A coloured cover for the top of a small quadcopter, over its camera and battery bay. Retailers choose the colour. Datum, mm: body centre, y to the nose, z from the propeller hub tips down to the frame.

- It is held by four 1.4 × 5 mm screws that come through the frame's 0.7 mm deck, outer face z 29, at (±17.3, 49.2) and (±19.4, −18.2).
- The battery bay reaches up to z 16.5, is 27 wide and runs from y −49 to 10.
- The camera is 11 square, centred at z 23.5, from y 65.5 to 70.5, with an 8 mm lens looking forward. Its upper edge needs support.
- The battery door at the tail, y −50, is 32 wide with its edge at z 16. A finger must get at the middle of that edge.
- Blades turn within 53.5 of (±72, 66) and (±70, −66), up to z 10.3; keep clear of them.
- Air must reach the bay.
- 50,000 a year, as light as possible; falls of 1 m.

The colour and visible surface point to ABS, which moulds with a good gloss. It is injection moulded as an open dish, parted along its rim, with 0.92 mm walls.

Flat facets make the shape: the crown lies at z 6.5, between the blade circles, and the sides slope away from it. Folds between facets also stiffen a thin skin.

Four posts, 3.4 mm at the tip, stand on the deck and take the screws from inside, so none shows. A rib at z 18 bears on the camera, and a round notch in the nose clears the lens by 0.2 mm.

At the tail the middle is cut away to let a finger reach the door's edge. That leaves two free-standing prongs, which a fall could snap. Their wall is therefore doubled to 1.9 mm between two ribs. Ten slanted openings in the shoulders let air through to the pack and save mass.

On a skin of 0.92 mm, solid posts, 3.7 mm thick at the foot, and ribs of 1.1 mm would leave sink marks in the glossy face. Each post is therefore cored from the outside by a 1.8 mm hole as far as z 22, which leaves a wall of 0.87 mm and stops 1 mm short of the screw's hole. The post keeps nine tenths of its stiffness; the price is four 2 mm holes that show in the coloured face. The camera's rib, and the tail's two ribs forward of y −33 where the skin is single, are 0.5 mm thick at the foot; on the doubled wall the tail's ribs keep their 1.1 mm.

The part in CadQuery (millimetres):

```python
"""Canopy, drawn upside down: in the comments up is +z, toward the frame."""

import math
import cadquery as cq

TRIM_WALL = 0.92
RIB_DRAFT = 0.6
DECK = 29
NOSE_Y = 78.5
SCREW_D = 1.4
PILOT_D = 1.1
PILOT_DEPTH = 5
CANOPY_SCREWS = [(17.3, 49.2), (19.4, -18.2)]
CANOPY_POST_D = 3.4
CANOPY_CORE_D, CANOPY_CORE_END = 1.8, 22    # cores each post from outside, against sink marks
DOOR_FOOT = 16
CAMERA = (11, 5, 11)
CAMERA_Y = 65.5
LENS_D = 8
CAMERA_Z = DECK - CAMERA[2] / 2
CANOPY_CROWN = 6.5
CANOPY_NOSE = 77.5
CANOPY_FACETS = [((23, -24, 16), (20.6, 52, 16), (23.2, -24, 22)),                       # flank
                 ((23, -24, 16), (15.8, -57, 16), (23.2, -24, 22)),                      # flank of the tail
                 ((15.8, -56.5, 16), (10.8, -58, 16), (16, -56.7, 22)),                  # end of a prong
                 ((0, -57.8, 16), (5, -57.8, 16), (0, -58, 22)),                         # tips
                 ((20.6, 52, 16), (9, CANOPY_NOSE, 16), (20.8, 52, 22)),                 # cheek
                 ((0, CANOPY_NOSE - 0.3, 16), (5, CANOPY_NOSE - 0.3, 16), (0, CANOPY_NOSE, DECK)),   # nose
                 ((23, -24, 14.5), (20.6, 52, 15.5), (8, -10, CANOPY_CROWN)),            # shoulder
                 ((23, -24, 14.5), (15.8, -57, 13.6), (8, -18, CANOPY_CROWN)),           # shoulder of the tail
                 ((20.6, 52, 15.5), (9, CANOPY_NOSE, 18), (6, 36, CANOPY_CROWN + 1)),    # brow
                 ((0, -15, CANOPY_CROWN), (5, -15, CANOPY_CROWN), (0, -59, 10.4)),       # back
                 ((0, 25, CANOPY_CROWN), (5, 25, CANOPY_CROWN), (0, CANOPY_NOSE, 16))]   # forehead
CANOPY_RIM = [(-57.4, 11.6), (-55.5, 14.2), (-24, 16), (52, 17), (68, DECK - 0.2), (NOSE_Y, DECK - 0.2)]    # y, z
CANOPY_VENTS = [(14, y) for y in (-6, 5, 16, 27, 38)]       # slanted gills in the shoulders
PRONG_RIB_X, TAIL_WALL, TAIL_FROM = 13.3, 1.9, -33          # the wall is doubled between the ribs of the prongs
CANOPY_NOTCH = [(3.5, -40.5), (6.3, -42.5), (9, -58)]


def slope(degrees):
    return math.tan(math.radians(degrees))


def mirrored(half):
    """A whole outline from its +x half."""
    return [*half, *((-x, y) for x, y in reversed(half))]


def both_sides(points):
    return [(side * x, y) for x, y in points for side in (1, -1)]


def rib(x0, x1, y0, y1, root, tip, draft=RIB_DRAFT):
    """A block that narrows by its draft from the height root to the height tip."""
    return (
        cq.Workplane("XY", origin=((x0 + x1) / 2, (y0 + y1) / 2, root))
        .rect(x1 - x0, y1 - y0)
        .extrude(tip - root, taper=draft)
    )


def turned(*profile):
    """A body of revolution about z from (diameter, z) steps."""
    points = [(0, profile[0][1]), *((d / 2, z) for d, z in profile), (0, profile[-1][1])]
    return cq.Workplane("XZ").polyline(points).close().revolve(360, (0, 0, 0), (0, 1, 0))


def post(d, tip, root, draft=RIB_DRAFT):
    """A round post or core pin, d across at its tip and thicker toward its root."""
    return turned((d, tip), (d + 2 * abs(root - tip) * slope(draft), root))


def pilot(mouth, floor):
    """The hole for a thread-forming screw, with its lead-in."""
    way = math.copysign(1, floor - mouth)
    return turned((SCREW_D + 0.2, mouth), (PILOT_D + 0.04, mouth + 0.3 * way), (PILOT_D - 0.05, floor))


def canopy_body(depth=0.0):
    """The canopy as a solid, higher than its rim; with depth, the room that lies so far under its skin."""
    middle = cq.Vector(0, 10, 20)
    body = cq.Workplane("XY", origin=(0, 10, CANOPY_CROWN + depth)).box(60, 160, 30, centered=(True, True, False))
    for corners in CANOPY_FACETS:
        for side in (1, -1) if corners[0][0] else (1,):
            a, b, c = (cq.Vector(side * x, y, z) for x, y, z in corners)
            normal = (b - a).cross(c - a).normalized()
            normal = normal * math.copysign(1, normal.dot(middle - a))
            facet = cq.Plane(origin=a + normal * depth, normal=normal)
            body = body.intersect(cq.Workplane(facet).rect(500, 500).extrude(300))
    return body


def over_canopy_rim():
    points = [(-120, CANOPY_RIM[0][1]), *CANOPY_RIM[:-1], (140, CANOPY_RIM[-1][1]), (140, 80), (-120, 80)]
    return cq.Workplane("YZ").polyline(points).close().extrude(80, both=True)


def lens_notch():
    """The opening for the lens."""
    r = LENS_D / 2 + 0.2
    return (
        cq.Workplane("XZ", origin=(0, CANOPY_NOSE - 3, 0))
        .moveTo(-r, CAMERA_Z)
        .threePointArc((0, CAMERA_Z - r), (r, CAMERA_Z))
        .lineTo(r + 0.4, DECK)
        .lineTo(-r - 0.4, DECK)
        .close()
        .extrude(-30)
    )


def make_canopy():
    under_skin = canopy_body(TRIM_WALL / 2)

    inner = rib(-4, 4, CAMERA_Y + 2.3, CAMERA_Y + 3, CANOPY_CROWN, CAMERA_Z - CAMERA[2] / 2)       # under the camera
    for x, y in both_sides(CANOPY_SCREWS):
        inner = inner.union(post(CANOPY_POST_D, DECK, CANOPY_CROWN).translate((x, y, 0)))
    for x in (-PRONG_RIB_X, PRONG_RIB_X):                   # stiffen the prongs; thin where the skin is single
        inner = inner.union(rib(x - 0.6, x + 0.6, -51, TAIL_FROM - 0.5, CANOPY_CROWN, DOOR_FOOT - 1.4))
        inner = inner.union(rib(x - 0.3, x + 0.3, TAIL_FROM - 1, CANOPY_SCREWS[1][1], CANOPY_CROWN, DOOR_FOOT - 1.4))
    inner = inner.intersect(under_skin)

    tail = (
        rib(-PRONG_RIB_X, PRONG_RIB_X, -70, TAIL_FROM, CANOPY_CROWN, DOOR_FOOT)
        .intersect(under_skin)
        .cut(canopy_body(TAIL_WALL))
    )

    notch = (
        cq.Workplane("XY")
        .polyline(mirrored([*CANOPY_NOTCH, (CANOPY_NOTCH[-1][0], -70)]))
        .close()
        .extrude(DECK)
    )
    canopy = (
        canopy_body()
        .cut(canopy_body(TRIM_WALL))
        .union(tail)
        .cut(over_canopy_rim())
        .union(inner)
        .cut(notch)
    )

    vent = cq.Workplane("XY").rect(10, 5.5).extrude(DECK).edges("|Z").fillet(1)
    for x, y in both_sides(CANOPY_VENTS):
        canopy = canopy.cut(vent.rotate((0, 0, 0), (0, 0, 1), -math.copysign(25, x)).translate((x, y, 0)))

    canopy = canopy.cut(lens_notch())
    for x, y in both_sides(CANOPY_SCREWS):
        canopy = canopy.cut(pilot(DECK, DECK - PILOT_DEPTH - 1).translate((x, y, 0)))
        canopy = canopy.cut(post(CANOPY_CORE_D, CANOPY_CORE_END, CANOPY_CROWN).translate((x, y, 0)))
    return canopy


result = make_canopy()
```
